Rotor shake blurs a small drone's video. Four of these parts hang the camera from the craft and must keep the shake out.

Datum: midway between two level plates, one fixed above and one hung below.
- The plates are 1.5 mm thick, with facing sides 8.8 mm apart, and have a 5.6 mm hole for each end of the part.
- Fitted by hand, no tools; it must not pull out in a hard landing.
- Room beyond the plates: 3.5 mm above, 5 mm below.
- Hung mass: 21 g on all four.
- Rotors turn at 72 to 98 turns a second. The camera must resonate below 50 Hz both up and down and sideways.
- A stop lets the plates close by 1.8 mm at most.
- Outdoors, from frost to summer heat.
- Yearly need: 200,000.

To resonate below 50 Hz with only 21 g, the four together must be softer than 0.021 × (2π × 50)² = 2,070 N/m, or 0.5 N/mm each. A solid rubber post of this size would be far stiffer, so the middle is a hollow ball, 9.8 mm across and 6 mm high, with a wall of 0.6 mm.

The material is silicone of 30 Shore A, which stays soft in the cold. I estimate 0.29 N/mm along the axis and 0.08 N/mm across, which gives about 37 Hz and 20 Hz. Both are to be tested.

Each end is a button: a 5.6 mm neck, 1.5 mm long, between a 0.7 mm collar and a lip, both 7.6 mm across. The lip squeezes through the hole and then holds. It stands 1.7 mm beyond the plate, inside the room given.

A 4.2 mm bore runs through both ends. It lets the lip fold on fitting, and the part is stripped off its core pin through it after pressing.

The part in OpenSCAD (millimetres):

```openscad
// Damper. A thin hollow ball between two buttons.

$fn = 96;

PLATE_T = 1.5;
UPPER_PLATE = 71;
LOWER_PLATE = 60.7;
DAMPER_BALL = [9.8, 6];
DAMPER_NECK = 5.6;
DAMPER_LIP = [7.6, 1.7];
DAMPER_COLLAR = 0.7;
DAMPER_WALL = 0.6;  // in silicone of 30 Shore A the camera bounces at 37 Hz and sways at 20, under the rotors' 70 to 100
DAMPER_BORE = 4.2;

gap = (UPPER_PLATE - LOWER_PLATE - PLATE_T) / 2;
across = DAMPER_BALL[0];
high = DAMPER_BALL[1];
neck = DAMPER_NECK / 2;
lip = DAMPER_LIP[0] / 2;
bore = DAMPER_BORE / 2;
top = gap + PLATE_T + DAMPER_LIP[1];
bulge = across / 2 - neck;
radius = (pow(high, 2) / 4 + pow(bulge, 2)) / (2 * bulge);
centre = across / 2 - radius;  // of the ball's arcs, from the axis
mouth = sqrt(pow(radius - DAMPER_WALL, 2) - pow(bore - centre, 2));

// Waist, collar, neck and lip, from the ball upward and back down the bore
end = [
    [neck, high / 2],
    [neck, gap - DAMPER_COLLAR],
    [lip, gap - DAMPER_COLLAR],
    [lip, gap],
    [neck, gap],
    [neck, gap + PLATE_T],
    [lip, gap + PLATE_T],
    [lip, gap + PLATE_T + 0.6],
    [neck, top],
    [bore, top],
    [bore, mouth]
];

// Points of an arc about [centre, 0] from angle -a to a, without its ends
function bow(r, a, steps = 48) =
    [for (i = [1 : steps - 1]) let (t = a * (2 * i / steps - 1)) [centre + r * cos(t), r * sin(t)]];

module damper_profile() {
    polygon(concat(
        bow(radius, atan2(high / 2, neck - centre)),
        end,
        bow(radius - DAMPER_WALL, -atan2(mouth, bore - centre)),
        [for (i = [len(end) - 1 : -1 : 0]) [end[i][0], -end[i][1]]]
    ));
}

rotate_extrude() damper_profile();
```
